- Insulates an earthed steel plate from the underside of a circuit board that carries up to 2,500 V.
- The board is 208 x 188 mm. Its underside stands 10.8 mm above the plate, and solder tails reach down into that gap.
- The plate runs on past the board on all four sides. At front and rear it turns up into a flange, 2.8 mm outside the board's edge, which ends 2 mm below the board's underside.
- Datum: board centre; x right, y rear, in mm.
- Metal supports, 4.2 across, rise from the plate at (-9.5, 55.5), (-96, -86), (-96, 30), (-96, 86), (-58, -16), (50, -8), (77, 86) and (96, -86), all clear of the high voltage.
- Three plate screws, with heads 5.5 across and 2.4 high, must stay reachable at (-13, 24), (52, 84) and (82, -84).
- Must not move or feed a fire.
- One in each instrument, 1,000 a year.

At 5 mm a kilovolt, 2,500 V asks for 12.5 mm of air, and the gap is only 10.8 mm before the solder tails take their share. A solid film makes up the difference. I choose flame-retardant polycarbonate, 0.5 mm thick, stuck to the plate so that it can't creep up toward the board.

It covers the board's whole 208 x 188 mm outline, so that no part of the circuit looks down on bare steel except at the holes. Those are kept small: 5.2 mm round the supports, 0.5 mm clear all round for placing by hand, and 8 mm over the screws, so that the heads pass and the plate can be fixed after the film is on.

The film can't guard its holes or what lies beyond its edges. The screw heads stand 8.4 mm under the board, 4.1 mm short of the 12.5 mm, and the plate's flanges come within 3.4 mm of the board's front and rear edges, 9.1 mm short. I therefore ask the board's designer to keep all high-voltage copper and solder tails 16 mm from the centre of every support and plate screw, and 10 mm in from every edge, and to trim the tails to 2.5 mm. Sideways alone, that leaves 13.9 mm to a support, 13.2 mm to a screw head and 12.8 mm to a flange. The bare plate past the film's edge lies 10 mm out from the nearest tail, or 9.5 mm if the film is stuck down 0.5 mm off, and 8.3 mm below its tip, so at least 12.6 mm away. All clear the 12.5 mm, and the film stays flat, with the plate screws in reach.

A steel-rule die cuts everything at once; the corners are rounded to 2 mm.

The model, in OpenSCAD:

```openscad
// Insulating sheet.

$fn = 96;

FILM_SCREWS = [[45, 24], [110, 84], [140, -84]];
PULSE_AT = [58, 0];
PULSE_SIZE = [208, 188];
PULSE_HOLES = [[-9.5, 55.5], [-96, -86], [-96, 30], [-96, 86], [-58, -16], [50, -8], [77, 86], [96, -86]];  // clear of the high voltage
FILM_T = 0.5;
FILM_HOLE = 5.2;
FILM_WINDOW = 8;
FILM_WINDOWS = [for (p = FILM_SCREWS) p - PULSE_AT];

module rounded_rectangle(size, r) {
    offset(r = r)
        square([size[0] - 2 * r, size[1] - 2 * r], center = true);
}

// holes: list of [points, diameter]
module sheet_with_holes(size, thickness, holes) {
    linear_extrude(height = thickness)
        difference() {
            rounded_rectangle(size, 2);
            for (hole = holes, p = hole[0])
                translate(p)
                    circle(d = hole[1]);
        }
}

sheet_with_holes(PULSE_SIZE, FILM_T, [[PULSE_HOLES, FILM_HOLE], [FILM_WINDOWS, FILM_WINDOW]]);
```
